An arm on a rover's bogie holds the hinges of two wheel links, and two upright side members carry it; this is one of them, four a year. Distances run outward from the bogie's web and up from the top of its flange. The web (at 0) and the arm's end plate (at 611 mm) each offer M8 screws at heights 27, 46, 65, 103 and 122 mm, and an 8 mm dowel at 84. A top plate lies at 133 mm height, with M6 screws every 76 mm from 46 to 578. The flange reaches out to 90 mm, with M6 screws at 46 and 74. A 25 mm bulkhead centred at 258.5 mm takes M8 screws at heights 52 and 119 and a dowel at 71. A steering drive between 271 and 499 mm rises to 12 mm, and signal cables run along the web on the flange. The end plate brings up to 4.4 kN vertically, at −40 °C.

All the neighbours but the bulkhead, which is held through the face, meet this member at its edges, so it is a 15 mm plate with threads and dowel holes in its edges. It is milled from 6061, so that length and end faces are true, and the dowel holes are reamed.

The plate is 116 mm high over most of its length; its lower edge at 17 mm lies 5 mm above the top of the steering drive. A foot reaches down to the flange between 30 and 90 mm from the web. The gap before it lets the signal cables through.

With 4.4 kN at the far end, the weakest section is the threaded end at the web. There the edge holes reduce the section modulus to about 28,100 mm³: 4.4 kN × 600 mm gives some 94 MPa, even if this plate carries the load alone. Five 72 mm holes along the middle save weight and leave 22 mm of plate above and below. The worst section there, 198 mm from the web, where a top screw's thread cuts in too, has about 20,100 mm³: 4.4 kN × 413 mm gives some 90 MPa, still a little less than at the web.

The model, in build123d:

```python
"""Outrigger cheek. X runs outward from the rover's centre line and Y up from the ground: the web's face is at X = 234, the flange's top at Y = 689."""

from functools import cache
from build123d import *

UPPER_ROOT = (820, -90)
POST_W = 50
WEB_X = 219
WEB_T = 15
WEB_FACE = WEB_X + WEB_T
FLANGE_Z, FLANGE_W, FLANGE_T = 677, 90, 12
RIGGER_TOP = 832
RIGGER_T = 10
CHEEK_T = 15
CHEEK_LOW = 706
RIGGER_END = UPPER_ROOT[0] + POST_W / 2
BULKHEAD_X = 480
MOUNT_T = 25
CHEEK_TOP = RIGGER_TOP - RIGGER_T
CHEEK_SCREWS, CHEEK_DOWELS, BULKHEAD_SCREWS, BULKHEAD_DOWELS = (716, 735, 754, 792, 811), (773,), (741, 808), (760,)  # heights
TOP_SCREWS = [280 + 76 * k for k in range(8)]
FOOT_SCREWS = (280, 308)
PITCH = {3: 0.5, 4: 0.7, 5: 0.8, 6: 1, 8: 1.25, 10: 1.5, 12: 1.75, 16: 2, 24: 1.5}
CLEAR = {3: 3.4, 4: 4.5, 5: 5.5, 6: 6.6, 8: 9, 10: 11, 12: 13.5}
DOWEL_HOLE = 7.99
DOWEL_DEPTH = 18
DOWN = (Align.CENTER, Align.CENTER, Align.MAX)
X = Vector(1, 0, 0)
Y = Vector(0, 1, 0)


def facing(point, z_dir, x_dir=None):
    """A place at the point whose own z looks along z_dir."""
    z_dir = Vector(z_dir).normalized()
    return Location(Plane(point, x_dir or (Y if abs(z_dir.X) > 0.5 else X), z_dir))


def outline(corners, r=0):
    """A flat face through the corners (x, y) or (x, y, radius)."""
    with BuildSketch() as sketch:
        Polygon(*[c[:2] for c in corners], align=None)
        for c in corners:
            if radius := (c[2] if len(c) > 2 else r):
                fillet(sketch.vertices().sort_by_distance(Vector(c[:2]))[0], radius)
    face = sketch.face()
    return face if face.normal_at().Z > 0 else -face


def tapped(d, depth=None):
    """Threaded hole at the current places; a blind one is drilled three pitches deeper."""
    Hole(d / 2, depth) if depth is None else Cylinder(d / 2, depth, align=DOWN, mode=Mode.SUBTRACT)
    if depth:
        Cylinder(round(d - PITCH[d] + 0.01, 1) / 2, depth + 3 * PITCH[d], align=DOWN, mode=Mode.SUBTRACT)


def edge_holes(screws, depth, dowels=()):
    """M8 threads and dowel holes in a plate's edge."""
    with Locations(screws):
        tapped(8, depth)
    for at in dowels:
        with Locations(at):
            Cylinder(DOWEL_HOLE / 2, DOWEL_DEPTH, align=DOWN, mode=Mode.SUBTRACT)
        with Locations(at * Pos(0, 0, -DOWEL_DEPTH)):
            Cone(0, DOWEL_HOLE / 2, 0.3 * DOWEL_HOLE, align=DOWN, mode=Mode.SUBTRACT)


@cache
def make_rigger_cheek():
    top, foot, toe, middle = CHEEK_TOP, FLANGE_Z + FLANGE_T, WEB_FACE + FLANGE_W, CHEEK_T / 2
    with BuildPart() as cheek:  # X across the rover
        with BuildSketch():
            add(outline([(WEB_FACE, top), (WEB_FACE, CHEEK_LOW), (WEB_FACE + 30, CHEEK_LOW, 8.5), (WEB_FACE + 30, foot), (toe, foot), (toe + 17, CHEEK_LOW, 10), (RIGGER_END, CHEEK_LOW), (RIGGER_END, top)]))
            with Locations([(x, (top + CHEEK_LOW) / 2) for x in (330, 420, 560, 655, 750)]):
                Circle(36, mode=Mode.SUBTRACT)
            for heights, d in ((BULKHEAD_SCREWS, CLEAR[8]), (BULKHEAD_DOWELS, DOWEL_HOLE)):
                with Locations([(BULKHEAD_X + MOUNT_T / 2, z) for z in heights]):
                    Circle(d / 2, mode=Mode.SUBTRACT)
        extrude(amount=CHEEK_T)
        screws, dowels = ([facing((x, z, middle), out) for x, out in ((WEB_FACE, -X), (RIGGER_END, X)) for z in heights] for heights in (CHEEK_SCREWS, CHEEK_DOWELS))
        edge_holes(screws, 21, dowels)
        with Locations([facing((x, top, middle), Y) for x in TOP_SCREWS]):
            tapped(6, 12)
        with Locations([facing((x, foot, middle), -Y) for x in FOOT_SCREWS]):
            tapped(6, 17)
    return cheek.part


result = make_rigger_cheek()
```
